The visible white of an android's eye, with a camera looking out through the pupil. Datum: the eye's centre; "ahead" is along the gaze.

- Lids sweep round it on an inner radius of 13.4 mm and must not touch.
- It sits on a carrier whose round plate is 17.8 mm across, with its front 7 mm ahead and its back 3.4 mm ahead. Behind that the carrier is up to 22.6 mm across.
- The camera, 8 mm square, reaches 9.4 mm ahead; its lens, 4.8 mm across, reaches 12.7 mm.
- A separate iris, 12 mm across, has its flat back 10.6 mm ahead.
- A drive rod with a 6 mm socket runs back from a point 7 mm to the side of the datum, and the eye turns ±30° on a support that comes from behind.
- 200 pieces a year.

A 26 mm ball leaves 0.4 mm under the lids. The inside is three stepped bores: 23 mm for the carrier's body, 18 mm for its plate, and 12.4 mm for the camera, whose corners measure 11.3 mm across. That leaves a wall of 1.5 mm at the equator and a 1 mm web between camera and iris.

The iris drops into a 12.1 mm pocket from the front, and a 5.2 mm hole through the web passes the lens.

At the back I cut the ball off 4 mm behind its centre. A notch, 13 mm high, goes further in, to 1.5 mm behind the centre, so that the rod and its socket can swing out sideways as the eye turns.

White resin, printed with the pupil upward, gives the fine surface that lids and onlookers need.

The part in CadQuery (millimetres):

```python
"""Eyeball."""

import cadquery as cq

EYE_R = 13
IRIS_D = 12
IRIS_Y = -10.6
EYE_BORES = [(23, -3.4), (18, -7), (12.4, -9.6)]  # diameter, y of the floor
EYE_BACK = 4
LENS_D = 4.8


def gaze_plane(y):
    """A workplane across the line of gaze, facing the back of the eye."""
    return cq.Workplane("ZX", origin=(0, y, 0))


# A ball whose poles lie on the line of gaze.
eye = gaze_plane(0).sphere(EYE_R)
eye = eye.cut(gaze_plane(EYE_BACK).rect(2 * EYE_R, 2 * EYE_R).extrude(EYE_R))
eye = eye.cut(gaze_plane(1.5).rect(13, 2 * EYE_R).extrude(EYE_R))  # room for the yaw rod
for d, floor in EYE_BORES:
    eye = eye.cut(gaze_plane(floor).circle(d / 2).extrude(2 * EYE_R))
eye = eye.cut(gaze_plane(IRIS_Y).circle((IRIS_D + 0.1) / 2).extrude(-3))
eye = eye.cut(gaze_plane(0).circle((LENS_D + 0.4) / 2).extrude(-EYE_R))

result = eye
```
